Each robot looks for visitors with three ultrasonic modules behind the wall of its drum. Design the bracket that holds one of them; we need 90 a year.

Datum: the drum's axis and the top of the base plate, with the module straight ahead. The module's board is 45 x 20 x 1.6 mm, stands upright and faces outward, with its back 122 from the axis and its middle 30 up. It has 2.4 mm holes 39 apart, and a socket 12 wide in the middle of its back, whose plug goes in from inside the drum. The base plate offers 3.4 mm holes 118 out, ±22 across, and 4.4 mm holes 126 out, ±18. The drum's wall has an inside radius of 132 and stands loose on the plate, so the bracket should also centre it. Light load, indoors.

The bracket has two jobs, aiming the module and centring the drum, and one nylon print does both. An upright frame, 54 mm wide, 42 high and 8 thick, puts the board's back at 122 mm. A 31 x 34 mm window leaves room for the socket and for fingers on the plug.

At the foot, a toe 4 mm high reaches out to radius 131.4. That leaves 0.6 mm to the drum's wall, and a 1 mm chamfer leads the drum over it.

Two tapered pegs set position and angle on the plate, so the screws only clamp. All holes are pilots for tapping screws: 1.7 mm for the module, 2.3 mm for the feet. That avoids inserts in a piece that carries a few grams.

CAD program (build123d, mm):

```python
"""Ranger bracket. Built about the drum's axis, straight ahead; its toe centres the drum."""

from build123d import *

PILOT, SMALL_PILOT = 2.3, 1.7  # for 2.9 and 2.2 tapping screws
PLAY = 0.6
PEG_D, PEG_H = 4, 1.5  # printed pegs that place a piece on a plate
DRUM_R = 135
DRUM_WALL = 3
FOOT_H = 6
BASE_T = 2
FLOOR = FOOT_H + BASE_T
RANGER_Z = 38
RANGER_BOARD = (45, 20, 1.6)
RANGER_SCREWS = 39
RANGER_BACK = 122
RANGER_FEET, RANGER_FEET_R, RANGER_PEGS = 44, 118, (36, 126)
LOW = (Align.CENTER, Align.CENTER, Align.MIN)


def facing(origin, z, x=None):
    return Plane(origin, x_dir=x, z_dir=z).location


wide, high, eye = RANGER_FEET + 10, RANGER_Z - FLOOR + RANGER_BOARD[1] / 2 + 2, RANGER_Z - FLOOR
with BuildPart() as bracket:
    with Locations((0, -RANGER_FEET_R)):
        Box(wide, 2 * (RANGER_BACK - RANGER_FEET_R), high, align=LOW)
    with BuildSketch():
        Circle(DRUM_R - DRUM_WALL - PLAY)
        with Locations((0, -RANGER_BACK - 9)):
            Rectangle(wide, 20, mode=Mode.INTERSECT)
    extrude(amount=4)
    chamfer(bracket.edges().filter_by(GeomType.CIRCLE).sort_by(Axis.Z)[-1], 1)
    with BuildSketch(Plane.XZ.offset(RANGER_FEET_R)):
        with Locations((0, high / 2 + 1)):
            RectangleRounded(RANGER_SCREWS - 8, high - 8, 3)
    extrude(amount=RANGER_BACK - RANGER_FEET_R, both=True, mode=Mode.SUBTRACT)
    with Locations(*[facing((s * RANGER_SCREWS / 2, -RANGER_BACK, eye), (0, -1, 0)) for s in (-1, 1)]):
        Hole(SMALL_PILOT / 2, 8)
    with Locations(*[facing((s * RANGER_FEET / 2, -RANGER_FEET_R, 0), (0, 0, -1)) for s in (-1, 1)]):
        Hole(PILOT / 2, 9)
    with Locations(*[facing((s * RANGER_PEGS[0] / 2, -RANGER_PEGS[1], 0), (0, 0, -1)) for s in (-1, 1)]):
        Cone(PEG_D / 2, PEG_D / 2 - 0.3, PEG_H, align=LOW)

result = bracket.part
```
